- Joins a centrifuge basket to its spindle: centres it, drives it, and lifts off by hand.
- Datum: large end of the spindle's cone, 40 mm across; 30° included, 36 mm long. An M16 thread follows, up to 56 mm.
- Two opposite dogs, 6 mm wide, out to 56 mm diameter; ridges peak 5 mm below the datum. The basket must find them at any angle.
- Floor: stainless 304, 3 mm, upper face at 4 mm, hole 70 mm, flat to 99 mm.
- A nut clamps with 2.1 kN through a 31.5 mm disc spring, 1.25 mm when flat, and needs 16 mm of thread above it. Its 45 mm skirt reaches 12 mm below its seat, over a 40 × 2.5 O-ring.
- Liquid at rest stands at 31 mm.
- Torque: 5 N m. 60 a year.

Bore, seal and drive must share one axis, so the hub is turned from 304 bar and its crown milled.

The bore repeats the spindle's cone and runs on to 38 mm, 2 mm past the small end. The spring therefore presses on the hub, not the spindle, and nearly 17 mm of thread is left for the nut. At a friction of 0.12 the cone holds about 15 N m.

Below, twelve notches, 6.3 mm wide and 10 mm deep, flare until they meet in points. The dogs slide into a pair within 15° of turn.

The boss is 44.7 mm across, 0.15 mm clear a side in the nut's skirt. Its 41 mm groove squeezes the O-ring by 20%.

A spigot fits the floor's hole, and an 88 × 3 mm flange puts the upper weld far from the bore. A 30° neck sheds slurry. Cone and groove are finished after welding.

The model, in CadQuery:

```python
"""Hub. The flange rests on the floor at z = 0; the bore takes the spindle's cone, and any two opposite notches its dogs."""

from math import radians, tan
import cadquery as cq

LEAD_IN = 1
FIT = 0.05  # a side
FLOOR_HOLE_R = 35
SPIGOT_R = FLOOR_HOLE_R - FIT
SPIGOT_H = 7
FLANGE_R = 44
FLANGE_T = 3
NECK_SLOPE = 30
BOSS_R = 22.35
BOSS_H = 34
BOSS_BLEND = 6
NECK_H = FLANGE_T + (FLANGE_R - BOSS_R) * tan(radians(NECK_SLOPE))
SPINDLE_R = 20
TAPER_SLOPE = 15
TAPER_L = 36
DRAW = 2  # the hub stands proud of the cone, so that the nut seats it
TAPER_Z = BOSS_H - DRAW - TAPER_L
CROWN_R = 27
CROWN_BORE_R = SPINDLE_R + 0.2
CROWN_Z = -18
NOTCHES = 12
NOTCH_W = 6.3
NOTCH_DEPTH = 10
NOTCH_FLARE = 4
CORD = 2.5
GROOVE_R = 20.5
GROOVE_W = 3.3
GROOVE_Z = 28.5
NOTCH_ANGLES = [360 * k / NOTCHES for k in range(NOTCHES)]


def rise(run, angle):
    return run * tan(radians(angle))


def taper_r(z):
    """Radius of the cone at height z of the hub."""
    return SPINDLE_R - rise(z - TAPER_Z, TAPER_SLOPE)


def hub_bore():
    """Mouth of the crown, and both ends of the cone."""
    return [(CROWN_BORE_R, CROWN_Z), (CROWN_BORE_R, TAPER_Z - rise(CROWN_BORE_R - SPINDLE_R, 90 - TAPER_SLOPE)), (taper_r(BOSS_H), BOSS_H)]


half = NOTCH_W / 2

hub = (
    cq.Workplane("XZ")
    .polyline([
        (CROWN_R, CROWN_Z), (CROWN_R, -SPIGOT_H),
        (SPIGOT_R - LEAD_IN, -SPIGOT_H), (SPIGOT_R, -SPIGOT_H + LEAD_IN), (SPIGOT_R, 0),
        (FLANGE_R, 0), (FLANGE_R, FLANGE_T),
        (BOSS_R, NECK_H), (BOSS_R, BOSS_H - LEAD_IN), (BOSS_R - LEAD_IN, BOSS_H),
        *hub_bore()[::-1],
    ])
    .close()
    .revolve(360, (0, 0, 0), (0, 1, 0))
    .edges(cq.selectors.NearestToPointSelector((0, 0, NECK_H)))
    .fillet(BOSS_BLEND)
)

groove = (
    cq.Workplane("XZ")
    .moveTo(GROOVE_R + CORD / 2, GROOVE_Z)
    .rect(CORD, GROOVE_W)
    .revolve(360, (0, 0, 0), (0, 1, 0))
)
hub = hub.cut(groove)

notch = (
    cq.Workplane("YZ", origin=(0, 0, CROWN_Z))
    .polyline([
        (-half - NOTCH_FLARE, 0), (half + NOTCH_FLARE, 0), (half, NOTCH_FLARE),
        (half, NOTCH_DEPTH), (-half, NOTCH_DEPTH), (-half, NOTCH_FLARE),
    ])
    .close()
    .extrude(SPIGOT_R)
)
for angle in NOTCH_ANGLES:
    hub = hub.cut(notch.rotate((0, 0, 0), (0, 0, 1), angle))

result = hub
```
